- Job: this pinion climbs a fixed rack and carries a robot arm up and down its mast.
- Rack: module 2, 20°, straight teeth, 24 mm wide, hardened and ground. It lies from 16 to 40 mm beyond the shoulder of the gearbox shaft; the mast's face is at 40 mm.
- Shaft: 22 mm in diameter, 28 mm long from its shoulder, with a 6 × 6 mm key, 22 mm long and 2.5 mm proud, and an M8 thread in its end.
- Drive: 3,000 rpm through 15:1; the lift has to reach at least 450 mm/s.
- Force at the teeth: 3,300 N continuous, 6,000 N peak. The gearbox is held to 144 Nm.
- The arm hangs on these teeth, with automatic grease.
- Yearly need: 100.

Speed and torque settle the number of teeth. With 24 teeth the pitch radius is 24 mm: 6,000 N needs 144 Nm, just what the gearbox may give, and 200 rpm gives 503 mm/s. More teeth would exceed the torque.

The teeth overlap the rack by 22 mm. At peak the root stress by Lewis is 6,000 / (22 × 2 × 0.337) = 405 MPa, so the pinion is 42CrMo4, turned and hobbed, with induction-hardened teeth and a ground bore.

The rack starts 16 mm from the shoulder, so a 40 mm hub, 14 mm long, carries the 24 mm of teeth out to it. In all the pinion is 38 mm long and stays 2 mm off the mast. That leaves no room for a screw head outside, so the end is recessed 9 mm deep and 30 mm wide for washer and screw. The remaining 29 mm bore is 1 mm longer than the shaft, so the washer clamps the pinion and not the shaft.

The part in CadQuery (millimetres):

```python
"""Lift pinion. Its recessed end, toward the mast, lies on z = 0; the shoulder of the gearbox shaft is at z = 38."""

from math import acos, cos, degrees, pi, radians, sin, tan
import cadquery as cq

LEAD_IN = 0.8
KEY_W = 6
KEYWAY_DEPTH = 2.8
RACK_MODULE = 2
RACK_W = 24
BACKLASH = 0.15
OUTPUT_D = 22
PINION_L = 38
PINION_HUB_D = 40
PINION_RECESS_D = 30
PINION_RECESS = 9
LIFT_TEETH = 24


def polar(radius, angle):
    return radius * cos(radians(angle)), radius * sin(radians(angle))


def gear_outline(module, teeth):
    """Involute teeth of 20 degrees; one stands on +x."""
    pitch_r = module * teeth / 2
    base_r, tip_r, root_r = pitch_r * cos(radians(20)), pitch_r + module, pitch_r - 1.25 * module
    involute = lambda r: tan(acos(min(base_r / r, 1))) - acos(min(base_r / r, 1))
    half = lambda r: degrees((pi / 2 - BACKLASH / module) / teeth + involute(pitch_r) - involute(r))
    radii = [root_r + (tip_r - root_r) * k / 5 for k in range(6)]
    outline = cq.Workplane("XY").moveTo(*polar(root_r, -half(root_r)))
    for middle in (360 * k / teeth for k in range(teeth)):
        rising, falling = ([polar(r, middle + side * half(r)) for r in radii] for side in (-1, 1))
        outline = (
            outline.spline(rising[1:], includeCurrent=True)
            .threePointArc(polar(tip_r, middle), falling[-1])
            .spline(falling[-2::-1], includeCurrent=True)
            .threePointArc(
                polar(root_r, middle + 180 / teeth),
                polar(root_r, middle + 360 / teeth - half(root_r)),
            )
        )
    return outline.close()


def keyway(diameter, low, high):
    return (
        cq.Workplane("XY", origin=(0, 0, low))
        .box(diameter / 2 + KEYWAY_DEPTH, KEY_W, high - low, centered=(False, True, False))
    )


teeth = LIFT_TEETH

pinion = (
    gear_outline(RACK_MODULE, teeth)
    .extrude(RACK_W)
    .faces(">Z")
    .workplane(origin=(0, 0, 0))
    .circle(PINION_HUB_D / 2)
    .extrude(PINION_L - RACK_W)
)

# An H7 bore with its lead-in.
pinion = (
    pinion.faces(">Z")
    .workplane(origin=(0, 0, 0))
    .hole(OUTPUT_D)
    .faces(">Z")
    .edges(cq.selectors.RadiusNthSelector(0))
    .chamfer(LEAD_IN)
)

pinion = (
    pinion.faces("<Z")
    .workplane(origin=(0, 0, 0))
    .circle(PINION_RECESS_D / 2)
    .cutBlind(-PINION_RECESS)
    .cut(keyway(OUTPUT_D, 0, PINION_L))
)

result = pinion
```
